- This part closes the rear of a servo motor over its encoder and carries the signal connector.
- Datum: the motor's rear face and shaft axis.
- Encoder and board: 56 across, 65 over the encoder's two mounting wings, reaching 28.4 behind the face with the plug. A 2.7 mm lead loops behind them.
- Motor face: four M4 threads at radius 50, first at 58° and then every 90°, counterclockwise from level right as seen from behind; a flat seal 0.8 thick when pressed lies between.
- Connector, facing up: flange 38.1 square on a flat seal 0.8 thick when pressed, four M3 on a 29.4 square, rear barrel 28.6 across, solder cups 14 deep.
- The motor should stay as short as the connector allows.
- Coolant splash, IP67; the electronics inside run hot.
- Removed whenever the encoder is serviced. 6,000 a year.

The connector sets the length. Its 38.1 mm flange needs a flat nearly that long, so the cover is 39.2 mm. Inside, that leaves about 8 mm behind the board's plug for the looped lead.

A round cup with 3.2 mm walls surrounds the encoder, and its 38.6 mm inner radius gives room for the loop. A turret rises to a flat 65.5 mm above the axis, with a 30 mm hole for the connector's barrel and four blind M3 threads that do not open into the cover.

I die-cast it in aluminium: cup, turret, screw lugs and outer fins come out of one tool, and the metal leads heat away from the electronics. All inner shapes open toward the joint and have draft. Only the joint face, the turret's flat and the holes are machined. The joint flange is 6 mm thick under four M4 screws.

The model, in CadQuery:

```python
"""Encoder cover.

Z = 0 is the cover's joint face, 0.8 behind the motor's rear face; Z runs rearward along the shaft, and Y up.
COVER_AT, SIGNAL_AT and the _END values are distances behind the motor's front mounting face.
"""

from math import cos, radians, sin, tan
import cadquery as cq

SKIM, BLEND = 0.5, 0.8  # machining stock and corner radius on die castings
GASKET_FITTED = 0.8
PITCH = {2.5: 0.45, 3: 0.5, 4: 0.7, 5: 0.8, 6: 1, 10: 1.5, 12: 1.75}
CLEARANCE = {2.5: 2.7, 3: 3.4, 4: 4.5, 5: 5.5, 6: 6.6, 10: 11}
FLANGE = 180
FLANGE_T = 18
FRAME_L = 157
FRAME_END = FLANGE_T + FRAME_L
RECEPTACLE_TAP = (6, 6.8)
BRACKET_L = 62
BRACKET_END = FRAME_END + BRACKET_L
COVER_AT, MOTOR_END = BRACKET_END + GASKET_FITTED, 277
COVER_L = MOTOR_END - COVER_AT
COVER_FLANGE_R, COVER_FLANGE_T, COVER_HALF, COVER_FLAT = 46, 6, 48, 22
COVER_SCREW_R, COVER_SCREW_ANGLE, COVER_LUG = 50, 58, 5.6
CUP_R = 41.8
CUP_WALL = 3.2
COVER_FINS, COVER_FIN_PITCH, COVER_FIN_T, SLANT_FINS = 5, 8.5, 2.9, (33, 43, 53)
TURRET_W, TURRET_FLANGE_W, TURRET_TOP = 40, 42, 65.5
TURRET_HOLE, TURRET_HOLE_DEPTH = 30, 11
SIGNAL_AT = 257
SIGNAL = (38.1, 29.4, 3.2, 31.75, 21.5, 28.6)  # the connector, shell 20: flange, hole square, flange thickness, thread, height, rear barrel


def polar(radius, angle):
    return radius * cos(radians(angle)), radius * sin(radians(angle))


def circle_of(radius, count, start=0):
    return [polar(radius, start + k * 360 / count) for k in range(count)]


def square_of(side, x=0, y=0):
    return [(x + i * side / 2, y + j * side / 2) for i, j in ((1, 1), (-1, 1), (-1, -1), (1, -1))]


def lean(length, angle):
    return length * tan(radians(angle))


COVER_SCREWS = circle_of(COVER_SCREW_R, 4, COVER_SCREW_ANGLE)


def rounded_box(x0, x1, y0, y1, corner, z):
    """A rounded rectangle at height z, ready to extrude."""
    profile = cq.Sketch().rect(x1 - x0, y1 - y0).vertices().fillet(corner)
    return cq.Workplane("XY", origin=((x0 + x1) / 2, (y0 + y1) / 2, z)).placeSketch(profile)


def tapped_hole(d, depths):
    """A blind tapped hole from y = 0 down: thread, tap drill and drill point."""
    thread, drilled = depths
    core = round(d - PITCH[d], 1) / 2
    return (
        cq.Workplane("XY")
        .polyline([(0, 0), (d / 2, 0), (d / 2, -thread), (core, -thread), (core, -drilled), (0, -drilled - lean(core, 20))])
        .close()
        .revolve(360, (0, 0, 0), (0, 1, 0))
    )


def cover_seat(start, end):
    """The joint flange without the turret: a drafted round block with flats and four lugs."""
    x, y = COVER_SCREWS[0]
    seat = cq.Workplane("XY", origin=(0, 0, start)).circle(COVER_FLANGE_R).extrude(end - start, taper=1.5)
    lug = rounded_box(-COVER_FLAT, x + COVER_LUG, 0, COVER_HALF, 3, start).extrude(end - start, taper=1.5)
    for angle in range(0, 360, 90):
        seat = seat.union(lug.rotate((0, 0, 0), (0, 0, 1), angle))
    return seat


def cover_room():
    """The inside of the encoder cover."""
    inside, half, depth = CUP_R - CUP_WALL, TURRET_W / 2 - CUP_WALL, COVER_L - CUP_WALL
    return (
        cq.Workplane("XY", origin=(0, 0, -SKIM))
        .circle(inside)
        .extrude(depth + SKIM, taper=1.6)
        .faces(">Z")
        .edges()
        .fillet(1.5)
        .union(rounded_box(-half, half, 10, TURRET_TOP - 7.8, 2.5, -SKIM).extrude(depth + SKIM, taper=1.6))
        .union(rounded_box(-11, 11, 10, TURRET_TOP - 3.5, 2.5, -SKIM).extrude(depth + SKIM, taper=1.6))
    )


def cover_outside():
    length = COVER_L + SKIM
    rows = [(k - COVER_FINS // 2) * COVER_FIN_PITCH for k in range(COVER_FINS)]
    places = [(side, row, COVER_HALF) for side in (0, 180, 270) for row in rows]
    places += [(side + angle, 0, COVER_FLANGE_R) for side in (0, 180) for slant in SLANT_FINS for angle in (slant, -slant)]
    fin = (
        rounded_box(-15, 0, -COVER_FIN_T / 2, COVER_FIN_T / 2, 1.4, 1)
        .extrude(COVER_L - 1, taper=0.8)
        .faces(">Z")
        .edges()
        .fillet(BLEND)
    )
    fins = cq.Workplane("XY").newObject(
        [
            fin.val().moved(cq.Location((0, 0, 0), (0, 0, 1), angle) * cq.Location((tip - 0.2, row, 0)))
            for angle, row, tip in places
        ]
    )
    turret = (
        rounded_box(-TURRET_W / 2 - 0.3, TURRET_W / 2 + 0.3, 20, TURRET_TOP + 1, 2, -SKIM)
        .extrude(length, taper=0.9)
        .faces(">Z")
        .edges()
        .fillet(1.2)
    )
    turret_flange = rounded_box(
        -TURRET_FLANGE_W / 2, TURRET_FLANGE_W / 2, 20, TURRET_TOP + 0.8, 1.5, -SKIM
    ).extrude(COVER_FLANGE_T + SKIM, taper=1.5)
    return (
        cq.Workplane("XY", origin=(0, 0, -SKIM))
        .circle(CUP_R)
        .extrude(length, taper=1.5)
        .faces(">Z")
        .edges()
        .fillet(1.5)
        .union(cover_seat(-SKIM, COVER_FLANGE_T))
        .union(turret)
        .union(turret_flange)
        .union(fins)
    )


def cover_casting():
    return cover_outside().cut(cover_room())


SIGNAL_TAPS = square_of(SIGNAL[1], 0, SIGNAL_AT - COVER_AT)

top = cq.Workplane("XZ", origin=(0, TURRET_TOP, 0))  # looks down (-Y); its y runs rearward (+Z)
cover = (
    cover_casting()
    .cut(cq.Workplane("XY").circle(FLANGE / 2).extrude(-2))
    .cut(top.center(0, COVER_L / 2).rect(2 * TURRET_W, COVER_L + 10).extrude(-3))
    .cut(top.center(0, SIGNAL_AT - COVER_AT).circle(TURRET_HOLE / 2).extrude(TURRET_HOLE_DEPTH))
    .cut(cq.Workplane("XY").pushPoints(COVER_SCREWS).circle(CLEARANCE[4] / 2).extrude(COVER_FLANGE_T))
)
for x, z in SIGNAL_TAPS:
    cover = cover.cut(tapped_hole(3, RECEPTACLE_TAP).translate((x, TURRET_TOP, z)))

result = cover
```
